Each of a crimper's two identical handles turns 12 degrees on a 4 mm pin, from 18 to 6 degrees off the tool's centreline 20.5 mm away, and must push a slide 3.5 mm with 750 N at a point 16.5 mm inboard, in a 10.3 mm long notch beside a 2.5 mm wide stem on the centreline. From the pivot, with x along the handle, it carries 3 mm pins at (35.4, -5.8), (54, -13.5) and (110, -15), and an M2 screw at (34.3, -16.6) with a 4 mm pin at (27.8, -15.9) for blades on both outer faces, where a 0.8 mm cutter's outer face must lie 12.0 mm from the opposite face. The hand squeezes with up to 250 N at x 110 through a pushed-on plastic grip, the surplus must go from handle to handle and not into the slide, there is 13 mm between the covers, and 100,000 are made a year.

The blades fix the width: 12.0 - 0.8 = 11.2 mm. A channel pressed from 2 mm C45 sheet gives that width at low mass, with two cheeks for the pins. Holes are drilled in line after forming, and the lever is hardened to 46 HRC.

The cheeks end in a round nose of 5 mm radius that pushes the slide. It is cut flat 1.9 mm from its centre, because the full round would run into the slide's stem.

A lug about 43.5 mm behind the pivot, measured along the centreline, meets its twin there when shut. With no plug in the tool it takes 250 x 110 / 43.5 = 630 N, which is about 80 MPa on the flats of both cheeks. Nose and lug are milled from the bores, as together they set the end of the slide's travel.

The channel's back is round and gently curved, to suit the grip and the press. A 1 mm barb on each cheek, at x 120, holds the grip.

The model, in CadQuery:

```python
"""Lever. The two levers' lugs meet beside the blades, and take all of the hand's force that the crimp doesn't need."""

import math

import cadquery as cq


def turned(x, y, angle):
    """The point, turned about the origin by degrees."""
    a = math.radians(angle)
    return x * math.cos(a) - y * math.sin(a), x * math.sin(a) + y * math.cos(a)


LONG_STRIP = 12
PIN_D = 4
PEG_D = 3
BLADE_M = 2
PIVOT_X = -20
PIN_Y = 20.5
CUTTER_T = 0.8
LEVER_T, LEVER_W, OPEN = 2, LONG_STRIP - CUTTER_T, 18
SWING = 12  # of each handle
LUG_SIDE = [(21.3, 2.7, 0.8), (22, 0, 0.6), (25, 0, 0.6), (25, 4, 0.8)]  # closing stop, as it lies in the head when shut
LUG = [(*turned(x - PIVOT_X, y - PIN_Y, SWING - OPEN), r) for x, y, r in LUG_SIDE]
BARB_X = 120
BARB_Y = -18.8
BARB_L = 4
BARB_H = 1
LEVER_SIDE = [(-3.9, 6.8, 4.4), (-5.3, -13, 0), (0.5, -13, 0), (23, -20.3, 10), *LUG, (56, -17, 5), (64, -19.4, 10),
              (BARB_X, BARB_Y, 0), (BARB_X, BARB_Y - BARB_H, 0), (BARB_X + BARB_L, BARB_Y, 0),
              (150, -18.5, 2), (150, 3, 0), (52, 3, 0), (50, -2, 1), (43, -0.4, 6), (18.5, -4.3, 10)]
BACK_LINE, BACK_R = [(154, -13.5), (70, -12.7), (-10, 16.3)], 115  # axis of the channel's round back
CAM, CAM_R, CAM_FLAT = (3, -16.5), 5, 1.9  # the nose, from the pivot along the head's axes
BLADE_SCREW, ANCHOR = (34.3, -16.6), (35.4, -5.8)
RACK_PIN, HOUSING_PIN = (54, -13.5), (110, -15)
KEY_X = 6.5
NOSE = turned(*CAM, -OPEN)
KEY = turned(-KEY_X, 0, SWING - OPEN)  # the edges close parallel
BLADE_PIN = (BLADE_SCREW[0] + KEY[0], BLADE_SCREW[1] + KEY[1])


def outline(rows):
    body = (
        cq.Workplane("XY", origin=(0, 0, -LEVER_W))
        .polyline([row[:2] for row in rows])
        .close()
        .extrude(2 * LEVER_W)
    )
    for x, y, r in rows:
        if r:
            body = body.edges("|Z").edges(cq.selectors.NearestToPointSelector((x, y, 0))).fillet(r)
    return body


def channel(radius):
    """The lever's round back and flat flanks, solid."""
    start, corner, end = [cq.Vector(x, y, 0) for x, y in BACK_LINE]
    to_start, to_end = (start - corner).normalized(), (end - corner).normalized()
    setback = BACK_R / math.tan(to_start.getAngle(to_end) / 2)
    bend_start, bend_end = corner + to_start * setback, corner + to_end * setback
    back = (
        cq.Workplane("XY")
        .moveTo(start.x, start.y)
        .lineTo(bend_start.x, bend_start.y)
        .tangentArcPoint((bend_end.x, bend_end.y), relative=False)
        .lineTo(end.x, end.y)
        .wire()
    )
    return (
        cq.Workplane(cq.Plane(origin=start, xDir=(0, 0, 1), normal=corner - start))
        .moveTo(radius, 0)
        .threePointArc((0, radius), (-radius, 0))
        .lineTo(-radius, -45)
        .lineTo(radius, -45)
        .close()
        .sweep(back)
    )


def lever_outline():
    half_flat = math.sqrt(CAM_R**2 - CAM_FLAT**2)
    nose_x = turned(1, 0, 90 - OPEN + SWING / 2)
    cam = (
        cq.Workplane(cq.Plane(origin=(*NOSE, -LEVER_W), xDir=(*nose_x, 0), normal=(0, 0, 1)))
        .moveTo(-CAM_FLAT, -half_flat)
        .threePointArc((CAM_R, 0), (-CAM_FLAT, half_flat))
        .close()
        .extrude(2 * LEVER_W)
    )
    return (
        outline(LEVER_SIDE)
        .union(cam)
        .edges("|Z")
        .filter(lambda e: math.dist(e.Center().toTuple()[:2], NOSE) < CAM_R + 0.01)
        .fillet(1)
    )


lever = (
    channel(LEVER_W / 2)
    .cut(channel(LEVER_W / 2 - LEVER_T))
    .intersect(lever_outline())
    .copyWorkplane(cq.Workplane("XY", origin=(0, 0, LEVER_W)))
    .pushPoints([(0, 0), BLADE_PIN])
    .hole(PIN_D)
    .pushPoints([ANCHOR, RACK_PIN, HOUSING_PIN])
    .hole(PEG_D)
    .pushPoints([BLADE_SCREW])
    .hole(BLADE_M)
)

result = lever
```
